Turned by wet fingers, this outer nose of a keyless drill chuck wedges three jaws onto a thin tube, an electrode of 0.1 to 3 mm. It is clamped against a shoulder on the shell, our datum; ahead of that the shell has an M21 x 0.75 thread from 1.5 to 6 mm and a 19.59 mm pilot from 7.5 to 10 mm, and a drive pin at 5 to 7 mm, reaching 9.84 mm from the axis, must be covered. The jaws' backs slope at 21 degrees to the axis and, when open, run from 18.6 mm across at 11.5 mm to 10.5 mm across at 22 mm; they slide 4.5 mm forward to close and push the hood off the shell with up to 5.7 kN. Between the jaws a slotted guide of the same slope fills the hood, from 17.1 mm across at 13.4 mm to 12 mm across at 20 mm. It takes 3 Nm by hand among water and spark sludge, within 28 mm of diameter, and 3,000 a year are wanted.

The inner cone wears and centres the tube, while the thread only has to be tough. So I turn the hood from 16MnCr5 and case-harden the front alone. After blackening, the nose is ground; held on that nose, the cone, the 19.6 mm register and the rear face are then ground in one holding.

The cone lies at 21 degrees a side, from the register down to a 10.4 mm mouth, and so guides the jaws' backs over the full travel. The register has only 0.01 mm of play on the pilot.

Outside it is 23.5 mm across and 23.5 mm long, narrowing to 16 mm at the nose. The weakest ring in tension is the 21.2 mm relief in front of the thread: under the knurl's 22.9 mm root it has 59 mm², and 5.7 kN makes 97 MPa. The jaws also try to burst the hood; I estimate 380 MPa at full force, still to be tested. A rolled diamond knurl with 1.2 mm pitch gives the grip.

CAD program (build123d, mm):

```python
"""Hood, nose down: z = 0 is the nose, and the rear face at z = 23.5 meets the shell's shoulder."""

from math import cos, pi, radians, sin, tan
from build123d import *

CONE = 21  # degrees a side: hood, guide and the jaws' backs
SLOPE = tan(radians(CONE))
SHUT_D = 0.05  # the empty jaws meet round half the finest electrode, which sets the land on their edges
STROKE = 4.5  # 3.8 for the range, the rest for squeeze and for lost motion in opening
OPEN_R = SHUT_D / 2 + STROKE * SLOPE  # the open jaws pass 3.5, and 3.15 with all play taken up
RELIEF_W = 1.5
JAW_TIP, JAW_OUT = 3.5, 3  # depth at the tip, stand-out when shut
HOOD_D, HOOD_H, NOSE_D, NOSE_H, MOUTH_D = 23.5, 23.5, 16, 10.5, 10.4
NOSE_EDGE, HOOD_EDGE = 0.4, 0.5
HOOD_THREAD = 21
HOOD_THREAD_L = 6
REGISTER_D, HOOD_RELIEF_D = 19.6, 21.2  # the register is ground with the cone and centres it on the shell's pilot
HOOD_KNURL = 1.2
KNURL_DEPTH, KNURL_ROOT = 0.3, 0.1
KNURL_HELIX, KNURL_FLANK = 30, 41  # degrees
JAW_Z = STROKE - JAW_OUT
THREAD_Z = HOOD_H - HOOD_THREAD_L
HOOD_RELIEF_Z = THREAD_Z - RELIEF_W
NOSE_SLOPE = (HOOD_D - NOSE_D) / 2 / NOSE_H


def cone_r(z):
    """Radius of the hood's inner cone at a height above the nose."""
    return OPEN_R + JAW_TIP + (z - JAW_Z) * SLOPE


def cone_z(d):
    """Height above the nose at which that cone has a diameter."""
    return (d / 2 - cone_r(0)) / SLOPE


def rim(part, d, z):
    """The round edge of that diameter at that height."""
    return [e for e in part.edges().filter_by(GeomType.CIRCLE) if abs(e.radius - d / 2) + abs(e.arc_center.Z - z) < 0.01]


def knurl(d, pitch, start, end):
    """A roll that reaches past both z = 0 and end, with staggered rows of diamonds from start on."""
    teeth = round(pi * d * cos(radians(KNURL_HELIX)) / pitch)
    rise, sunk = pi * d / teeth / tan(radians(KNURL_HELIX)), KNURL_ROOT / 4
    with BuildPart() as diamond:  # where a left-hand and a right-hand ridge cross
        for hand, mode in (1, Mode.ADD), (-1, Mode.INTERSECT):
            with BuildSketch(Plane.XY.rotated((hand * KNURL_HELIX, 0, 0))), Locations((d / 2 - KNURL_DEPTH - sunk, 0)):
                Trapezoid(rise * sin(radians(KNURL_HELIX)) - KNURL_ROOT + sunk, KNURL_DEPTH + sunk / 2, 90 - KNURL_FLANK,
                          rotation=-90, align=(Align.CENTER, Align.MIN))
            extrude(amount=rise, both=True, mode=mode)
    rows = range(int(2 * start / rise), int(2 * end / rise) + 2)
    with BuildPart() as roll:
        with Locations((0, 0, end / 2)):
            Cylinder(d / 2 - KNURL_DEPTH, end + 3 * rise)
        with Locations(*[Pos(0, 0, k * rise / 2) * Rot(0, 0, 180 * (k + 1) / teeth) for k in rows]), PolarLocations(0, teeth):
            add(diamond.part, clean=False)
    return roll.part


with BuildPart() as hood:
    with BuildSketch(Plane.XZ):
        Polygon((MOUTH_D / 2, 0), (NOSE_D / 2 - NOSE_EDGE * (1 - NOSE_SLOPE), 0), (NOSE_D / 2 + NOSE_EDGE * NOSE_SLOPE, NOSE_EDGE),
                (HOOD_D / 2, NOSE_H), (HOOD_D / 2, HOOD_H), (HOOD_THREAD / 2, HOOD_H), (HOOD_THREAD / 2, THREAD_Z),
                (HOOD_RELIEF_D / 2, THREAD_Z), (HOOD_RELIEF_D / 2, HOOD_RELIEF_Z),
                (REGISTER_D / 2, HOOD_RELIEF_Z), (REGISTER_D / 2, cone_z(REGISTER_D)), (MOUTH_D / 2, cone_z(MOUTH_D)), align=None)
    revolve(axis=Axis.Z)
    chamfer(rim(hood, MOUTH_D, 0), NOSE_EDGE)
    chamfer(rim(hood, HOOD_D, HOOD_H), HOOD_EDGE)
    add(knurl(HOOD_D, HOOD_KNURL, NOSE_H - KNURL_DEPTH / NOSE_SLOPE, HOOD_H), clean=False, mode=Mode.INTERSECT)

result = hood.part
```
